In a breaker, a spring-loaded cradle is held by a latch, and the latch by a small catch on the trip bar. Design the latch. Positions are from its pivot, in the latched state: Y along the breaker, Z to the front.

- Pivots: two 3 mm studs, one on each side plate. The plates are 19.4 mm apart.
- Cradle: two noses, 1.2 mm thick, between 5.1 and 6.3 mm either side of the middle. They press at (-1.4, -4.6), on faces sloped 35°, with 75 N together at worst. After a trip they swing up past the pivot.
- Catch: 6.5 mm wide, its end face at Y 0.15, from Z -15 to -13.8. It turns about the trip bar's axis at (-10.5, -15). It should carry no more than 25 N, and the latch mustn't force it aside.
- The latch swings 14.5° when released.
- Greased sliding contact; 40,000 a year.

The cradle has to swing up through the latch, so the latch is a U: two ears on the studs, 19.1 mm over their outsides, and a web between them. It comes from a progressive die in 1.2 mm DC01. The pivot holes lie close to the bends and are reamed afterwards.

Two shoulders on the web's lower edge hold the noses. They are case hardened and ground, since their height sets the latching point. The noses push 3.8 mm from the pivot and the catch holds some 14 mm from it, so 75 N comes down to about 20 N.

A tongue 6.5 mm wide reaches down to the catch, and its last 3.6 mm is bent back 10°. The thrust then passes 0.7 mm from the trip bar's axis. With a straight tongue it would pass 2.5 mm away and wedge the catch down. The toe overlaps the catch by 0.7 mm.

CAD program (CadQuery, mm):

```python
"""Latch. About its pivot, and drawn upright: in the latched state it is turned by 20° about +X, which brings its toe toward +Y. The cradle swings up between its ears. The shoulders, ground to size, hold the noses; the tongue reaches down between them, and its toe rests on the catch."""

import math
import cadquery as cq


def turned(point, angle, about=(0, 0)):
    """A point of a lever, given from its pivot, once the lever has turned by angle and its pivot lies at about."""
    c, s = math.cos(math.radians(angle)), math.sin(math.radians(angle))
    return (about[0] + c * point[0] - s * point[1], about[1] + s * point[0] + c * point[1])


PIN_HOLE = 3.1
SIDE_X = 9.7
LATCH_T = 1.2
LATCH_W = 2 * SIDE_X - 0.3
LATCH_EAR = 3.3
LATCH_FACE, LATCH_SHOULDER, LATCH_TONGUE = -2.9, -3.8, -13.9  # from its pivot
TOE_L, TOE_BEND = 3.6, 10  # the tongue's end is bent back, so that it thrusts toward the trip bar's axis and doesn't wedge the catch down
TOE_AT = (LATCH_FACE - LATCH_T / 2, LATCH_TONGUE + TOE_L)
CATCH_W = 6.5

stock = 0

back = LATCH_FACE - LATCH_T
half, tongue, shoulder, root = LATCH_W / 2 - 2 * LATCH_T, CATCH_W / 2, LATCH_SHOULDER - stock, LATCH_SHOULDER - LATCH_T

# the web and its two ears, bent from one strip
inside = (
    cq.Workplane("XY", origin=(0, LATCH_FACE, 0))
    .box(LATCH_W - 2 * LATCH_T, LATCH_EAR - LATCH_FACE, 2 * LATCH_EAR, centered=(True, False, True))
    .edges("|Z and <Y")
    .fillet(LATCH_T)
)
ears = (
    cq.Workplane("XY", origin=(0, back, 0))
    .box(LATCH_W, LATCH_EAR - back, 2 * LATCH_EAR, centered=(True, False, True))
    .edges("|Z and <Y")
    .fillet(2 * LATCH_T)
    .cut(inside)
    .edges("|X and >Y")
    .fillet(3)
)

# the shoulders
shoulders = (
    cq.Workplane("XZ")
    .workplane(offset=-LATCH_FACE)
    .moveTo(0, -LATCH_EAR)
    .lineTo(half, -LATCH_EAR)
    .lineTo(half, shoulder + 0.4)
    .tangentArcPoint((-0.4, -0.4))
    .lineTo(tongue + 0.6, shoulder)
    .tangentArcPoint((-0.6, -0.6))
    .lineTo(tongue, root)
    .lineTo(0, root)
    .mirrorY()
    .extrude(LATCH_T)
)

# the tongue and its toe, drawn as (Y, Z)
aside = LATCH_T / 2 / math.cos(math.radians(TOE_BEND / 2))
outer_bend = turned((aside, 0), -TOE_BEND / 2, TOE_AT)
inner_bend = turned((-aside, 0), -TOE_BEND / 2, TOE_AT)
toe = (
    cq.Workplane("YZ")
    .polyline([
        (LATCH_FACE, root),
        outer_bend,
        turned((LATCH_T / 2, -TOE_L), -TOE_BEND, TOE_AT),
        turned((-LATCH_T / 2, -TOE_L), -TOE_BEND, TOE_AT),
        inner_bend,
        (back, root),
    ])
    .close()
    .extrude(CATCH_W / 2, both=True)
    .edges(cq.selectors.NearestToPointSelector((0, *inner_bend)))
    .fillet(LATCH_T)
    .edges(cq.selectors.NearestToPointSelector((0, *outer_bend)))
    .fillet(2 * LATCH_T)
    .faces("<Z")
    .edges("not |X")
    .fillet(0.6)
)

pin = cq.Workplane("YZ").circle(PIN_HOLE / 2).extrude(LATCH_W / 2, both=True)

result = ears.union(shoulders).union(toe).cut(pin)
```
